- Body and heat sink of a small lamp on a quadcopter. It must hold a 3 W emitter board near 65 °C in moving air.
- Datum: the back face, which lies on a 3.4 mm plastic wing.
- Two M2 × 14 screws, 26.6 mm apart, come through the wing and this part into the front plate.
- Front plate: 32.4 × 14 mm with round ends. Two bosses, 3.85 mm across and 2.8 mm long, reach back round the screws and locate it.
- Emitter board: 20 × 11.6 × 1 mm, bonded in. Emitter bases stand 0.7 mm on it and must not touch the front plate.
- The lead is soldered under one long edge of the board and leaves sideways.
- Quantity: 800 a year.

Three watts from a board this small needs metal right behind it, so I mill the housing from 6061-T6 and anodise it black. The outline repeats the front plate, and the depth is 10.5 mm.

Twelve slots, 1.1 mm wide and 6 mm deep, are sawn straight across the back. They leave 0.9 mm fins and add about 12 × 2 × 14 × 6 = 2,000 mm² to a back of only 410 mm². The ends stay solid for the screws.

The board's pocket is 2.3 mm deep. Board and emitter bases take 1.7 mm, so 0.6 mm stays free under the front plate. Between pocket and slots are 2.2 mm of metal to spread the heat. A notch 6 mm wide goes 1.3 mm deeper at one edge, for the solder joints and the lead. Counterbores of 4 mm, 3 mm deep, take the bosses, so the front plate seats on its face and not on the boss ends.

The part in build123d (millimetres):

```python
"""Lamp housing. Shines along +z; its fins stand on z = 0."""

from build123d import *

M2_CLEAR = 2.2
LEAD_IN = 0.3
LAMP_L = 32.4
LAMP_W = 14
HOUSING_T = 10.5
FIN_SLOTS, FIN_PITCH, FIN_GAP, FIN_DEPTH = 12, 2, 1.1, 6
LAMP_SCREWS = 26.6
LAMP_BOSS_BORE = 4
LAMP_BOSS_SEAT = 3
LAMP_POCKET = (20.6, 12, 1.7, 2.3)  # length, width, corner, depth
LAMP_NOTCH = (6, 5, 3.6)  # width, length, depth: the lead lies here, under the board
BASED = (Align.CENTER, Align.CENTER, Align.MIN)
HUNG = (Align.CENTER, Align.CENTER, Align.MAX)


def lead_in(d):
    """The chamfer at the mouth of a bore that runs down from z = 0."""
    Cone(d / 2 - 0.1, d / 2 + LEAD_IN, LEAD_IN + 0.1, align=HUNG, mode=Mode.SUBTRACT)


length, width, corner, depth = LAMP_POCKET
with BuildPart() as housing:
    with BuildSketch():
        SlotOverall(LAMP_L, LAMP_W)
    extrude(amount=HOUSING_T)
    with GridLocations(FIN_PITCH, 0, FIN_SLOTS, 1):
        Box(FIN_GAP, LAMP_W + 2, FIN_DEPTH, align=BASED, mode=Mode.SUBTRACT)
    with BuildSketch(Plane.XY.offset(HOUSING_T)):
        RectangleRounded(length, width, corner)
    extrude(amount=-depth, mode=Mode.SUBTRACT)
    with BuildSketch(Plane.XY.offset(HOUSING_T)):
        with Locations((0, -LAMP_W / 2)):
            RectangleRounded(LAMP_NOTCH[0], 2 * LAMP_NOTCH[1], corner)
    extrude(amount=-LAMP_NOTCH[2], mode=Mode.SUBTRACT)
    with Locations((0, 0, HOUSING_T)):
        with GridLocations(LAMP_SCREWS, 0, 2, 1):
            CounterBoreHole(M2_CLEAR / 2, LAMP_BOSS_BORE / 2, LAMP_BOSS_SEAT)
            lead_in(LAMP_BOSS_BORE)

result = housing.part
```
